The measuring gear of a drone sits at the front of a thin square tube, bolted through at both ends. Tightening the bolts would crush the tube, so each end needs something inside. The same part must serve both ends.

Measured from the tube's end:

- Tube: 19.0 mm square inside, with corners of 0.9 mm radius.
- Two M4 bolts cross it at 11 and 31 mm, on the centreline.
- At the front end a cover is held by two M3 screws that run along the tube, 5.5 mm above and below its axis.
- The gear pushes up with 40 N, 236 mm from the middle of the rear bolts.

It slides in by hand, and 40 are needed a year.

The bolts need a solid path from wall to wall, so I fill the tube with a 6061 block instead of two loose sleeves, which would have to be lined up with the holes.

For a tube of nominal size it is 18.9 mm square, which leaves 0.08 mm a side to slide in. Extruded tube can be 0.2 mm tighter inside, and a block of that width would then be 0.04 mm too wide. One slim enough for every tube would be loose in a wide one, and the bolts would bend the tube's walls in before they met it. So I have each batch of tubes measured first, and its blocks milled 0.16 mm narrower than the tightest. Chamfers of 1 mm on the long edges clear the tube's inner corners. At 42 mm it reaches 11 mm past each bolt's centre, so it can go in either way round as far as the 4.5 mm bolt holes are concerned.

The 40 N push makes 9.4 N m at the rear. Over bolts 20 mm apart that is 470 N each, about 6 MPa on the bolt's width through the block.

Two M3 threads, 8 mm deep, lie in one end face. They stay clear of the first bolt's hole. The rear block has them too, unused, so that one part serves both ends.

The model, in build123d:

```python
"""Boom insert. Keeps the bolts from crushing the boom, which is the square tube. z runs into the tube from its end, and y is up"""

from math import radians, sin, tan
from build123d import *

INCH = 25.4
PITCH = {2.5: 0.45, 3: 0.5, 4: 0.7, 5: 0.8}
CLEAR = {2.5: 2.9, 3: 3.4, 4: 4.5, 5: 5.5}
BOX_WALL = 1.6
BOOM = 7 / 8 * INCH
BOOM_BOLTS = (11, 31)
FRONT_FORK_SCREW = 5.5
X = Vector(1, 0, 0)
Z = Vector(0, 0, 1)
DOWN = (Align.CENTER, Align.CENTER, Align.MAX)
CUT = Mode.SUBTRACT
BOTH = (1, -1)


def at(point, z=Z, x=None):
    """A place at the point, with its own z, and x if that matters."""
    return Location(Plane(origin=point, z_dir=z, x_dir=x))


def outline(corners):
    """A face through corners (x, y) or (x, y, radius)."""
    runs = []
    for before, corner, after in zip([corners[-1], *corners], corners, [*corners[1:], corners[0]]):
        p = Vector(corner[:2])
        if len(corner) == 2:
            runs.append([p])
            continue
        a, b = (Vector(before[:2]) - p).normalized(), (Vector(after[:2]) - p).normalized()
        r, half = corner[2], radians(a.get_angle(b)) / 2
        runs.append([p + a * (r / tan(half)), p + (a + b).normalized() * (r / sin(half) - r), p + b * (r / tan(half))])
    edges = []
    for run, following in zip(runs, [*runs[1:], runs[0]]):
        if len(run) == 3:
            edges.append(Edge.make_three_point_arc(*run))
        if (run[-1] - following[0]).length > 1e-6:
            edges.append(Edge.make_line(run[-1], following[0]))
    return Face(Wire(edges))


def prism(corners, start, end, plane=Plane.XY, mode=Mode.ADD):
    """Extrudes an outline on the plane from start to end."""
    extrude(plane.offset(start) * outline(corners), end - start, dir=plane.z_dir, mode=mode)


def slab(xs, ys, zs, r=0, mode=Mode.ADD):
    (x0, x1), (y0, y1) = sorted(xs), sorted(ys)
    prism([(x, y, r) if r else (x, y) for x, y in ((x0, y0), (x1, y0), (x1, y1), (x0, y1))], *sorted(zs), mode=mode)


def hole(d, depth, *places):
    """Holes that go in against each place's z."""
    with Locations(*places):
        Cylinder(d / 2, depth, align=DOWN, mode=CUT)


def cross_hole(d, *places, length=40):
    with Locations(*places):
        Cylinder(d / 2, length, mode=CUT)


def tapped(d, depth, *places):
    """Blind metric threads, with the tap drill's hole two pitches deeper."""
    hole(d, depth, *places)
    hole(round(d - PITCH[d], 2), depth + 2 * PITCH[d], *places)


with BuildPart() as p:
    w = BOOM / 2 - BOX_WALL - 0.08  # for a nominal tube; milled 0.16 narrower than the tightest tube of the batch
    slab((-w, w), (-w, w), (0, sum(BOOM_BOLTS)))
    chamfer(p.edges().filter_by(Axis.Z), 1)
    cross_hole(CLEAR[4], *[at((0, 0, b), X) for b in BOOM_BOLTS])
    tapped(3, 8, *[at((0, s * FRONT_FORK_SCREW, 0), -Z) for s in BOTH])

result = p.part
```
